- Job: carries the two idle wheels of a small walking robot. It stands still and the wheels turn on it.
- Datum: the robot's middle; distances apply to both sides.
- Carrier, 0 to 36.85 mm: a round groove of 3.1 mm diameter, 1 mm deep, holds it.
- Loose spacer, 36.85 to 43.35 mm, bore 3.1 mm.
- Wheel, 43.5 to 48.5 mm, bore 3.2 mm.
- Outside each wheel, a hand-turned retainer, 6.5 mm long, with a 6 mm long M2 thread flush with its inner face. It must stop 0.15 mm short of the wheel and come off without tools.
- Load: the robot's weight, 2.5 N, and radial knocks of 50 N on one wheel, at 46 mm.
- Dry indoor use.
- One a year.

The knock decides the material. The wheel's middle is 9.15 mm outside the carrier, so 50 N gives 460 N mm. On a 3 mm round that is 460 / 2.65, about 170 MPa. A wooden dowel would snap; phosphor bronze rod holds, and it suits a wheel that turns directly on it.

The rod stays at 3 mm through carrier, spacers and wheels. Each end is turned down to an M2 tip, and the step is the stop for the retainer. The steps stand 97.3 mm apart, 0.15 mm beyond each wheel, so a retainer can be tightened fully without gripping the wheel.

Each tip is 6.2 mm long, enough to reach through the 6 mm thread yet end inside the retainer. A relief, 1 mm long and 1.5 mm across, lets the retainer screw right up to the step. Overall length is 109.7 mm, with 0.3 mm chamfers to start the thread.

The model, in CadQuery:

```python
"""Axle."""

import cadquery as cq

AXLE_D = 3
SIDE_PLAY = 0.15  # between wheel and retainer, set by the axle's step
LEAD_IN = 0.3
AXLE_TIP = (2, 6.2, 0.4, 1.5)
TIP_RELIEF_W = 1
WHEEL_T = 5
TRACK = 92
AXLE_L = TRACK + WHEEL_T + 2 * (SIDE_PLAY + AXLE_TIP[1])
diameter = AXLE_D
length = AXLE_L
tip = AXLE_TIP

thread, tip_l, _, relief_d = tip
shoulder = length / 2 - tip_l
piece = (
    cq.Workplane("XY", origin=(0, 0, -length / 2))
    .circle(thread / 2)
    .extrude(tip_l - TIP_RELIEF_W)
    .faces(">Z")
    .workplane()
    .circle(relief_d / 2)
    .extrude(TIP_RELIEF_W)
    .faces(">Z")
    .workplane()
    .circle(diameter / 2)
    .extrude(2 * shoulder)
    .faces(">Z")
    .workplane()
    .circle(relief_d / 2)
    .extrude(TIP_RELIEF_W)
    .faces(">Z")
    .workplane()
    .circle(thread / 2)
    .extrude(tip_l - TIP_RELIEF_W)
)

result = piece.faces("<Z or >Z").edges().chamfer(LEAD_IN)
```
